This spring drives a small metronome. It sits in a barrel, turns with the winding arbor at its inner end and pulls the barrel round with its outer end.

From the common axis: the arbor's core has a 4.5 mm radius and a slot 1.5 mm wide, open to the rim and reaching in to 2.5 mm radius. The barrel's wall is at 12.2 mm radius, and there is 2.8 mm between its floor and lid. In a gap in the wall, 6.2 mm wide, stands a post 1.6 mm thick radially and 4 mm wide, with 0.45 mm corners, its middle 12.7 mm from the axis.

We want about 3 N·mm when wound, and no less than 1 N·mm after 12 turns. There is no other stop for the winding, so the spring itself must bear 0.2 N·m from the key once its coils lie tight. Indoor use, greased, 100,000 a year.

Twelve turns with a gentle fall in torque mean a long, thin strip. I take stainless spring steel 301, 0.1 × 2.4 mm, which leaves 0.4 mm of side room between floor and lid. It is cut to length, coiled and formed at both ends.

The length is about 1,600 mm. Tight on the core that makes some 39 coils, and against the wall 23, so 16 turns are available. Twelve turns cost EI × 2πn/L ≈ 1.8 N·mm: 3 falls to 1.2. At 3 N·mm the bending stress is 750 MPa. A straight strip would bear far more on so small a core, so it must be coiled beforehand.

The inner end is a simple hook of 0.5 mm radius that drops into the arbor's slot. Tight, with 0.2 N·m on the key, the outer end pulls 200/8.4 = 24 N, or 99 MPa. A small hook could straighten there, so the strip goes right round the post and under itself, and its own pull clamps the tail.

CAD program (FreeCAD, mm):

```python
"""Mainspring."""

import math

import FreeCAD as App
import Part
from FreeCAD import Vector

BARREL_R = 12.2
SPRING_T = 0.1
SPRING_W = 2.4
SPRING_COILS = 31
HOOK_R = 0.5
HOOK_L = 1.3
POST_T = 1.6
POST_W = 4
LAYER = SPRING_T + 0.06
CORE_D = 9


def spring_radii():
    """The radius of each half coil of the mainspring, from the arbor outward."""
    first, last = CORE_D / 2 + HOOK_R, BARREL_R - HOOK_R
    step = (last - first) / (2 * SPRING_COILS - 2)
    return [first + k * step for k in range(2 * SPRING_COILS - 1)]


def spring_wrap():
    """The straights of the mainspring's outer end. It goes right round the barrel's post and under itself, so that its pull clamps its tail."""
    long, short = (size + SPRING_T - 2 * HOOK_R for size in (POST_W, POST_T))
    return long / 2 + LAYER, short + LAYER, long + LAYER, short, long, short


def spring_side(side):
    """The lines (two points) and arcs (three points) along one side of the strip, from the arbor outward."""
    # the hook in the arbor
    r = HOOK_R + side
    corner = (CORE_D / 2, -r)
    middle = (CORE_D / 2 + r * math.sqrt(0.5), -r * math.sqrt(0.5))
    x, y = CORE_D / 2 + r, 0
    segments = [((CORE_D / 2 - HOOK_L, -r), corner), (corner, middle, (x, y))]

    # the half coils, by turns above and below the x axis
    up = 1
    for radius in spring_radii():
        r = up * (radius + side)
        segments.append(((x, y), (x - r, r), (x - 2 * r, y)))
        x -= 2 * r
        up = -up

    # the wrap round the post, with a right turn after each straight but the tail
    *sides, tail = spring_wrap()
    dx, dy = 0, -1
    r = HOOK_R - side
    for length in sides:
        corner = (x + dx * length, y + dy * length)
        segments.append(((x, y), corner))
        cx, cy = corner[0] + r * dy, corner[1] - r * dx
        middle = (cx + r * (dx - dy) * math.sqrt(0.5), cy + r * (dx + dy) * math.sqrt(0.5))
        x, y = cx + r * dx, cy + r * dy
        segments.append((corner, middle, (x, y)))
        dx, dy = dy, -dx
    segments.append(((x, y), (x + dx * tail, y + dy * tail)))
    return segments


def draw(segments):
    """The edges of the lines and arcs."""
    edges = []
    for segment in segments:
        points = [Vector(x, y, 0) for x, y in segment]
        curve = Part.LineSegment(*points) if len(points) == 2 else Part.Arc(*points)
        edges.append(curve.toShape())
    return edges


# out along one side of the strip and back along the other
out = spring_side(-SPRING_T / 2)
back = [segment[::-1] for segment in reversed(spring_side(SPRING_T / 2))]
outer_end = (out[-1][-1], back[0][0])
inner_end = (back[-1][-1], out[0][0])

outline = Part.Wire(draw(out + [outer_end] + back + [inner_end]))
result = Part.Face(outline).extrude(Vector(0, 0, SPRING_W))
Part.show(result)
```
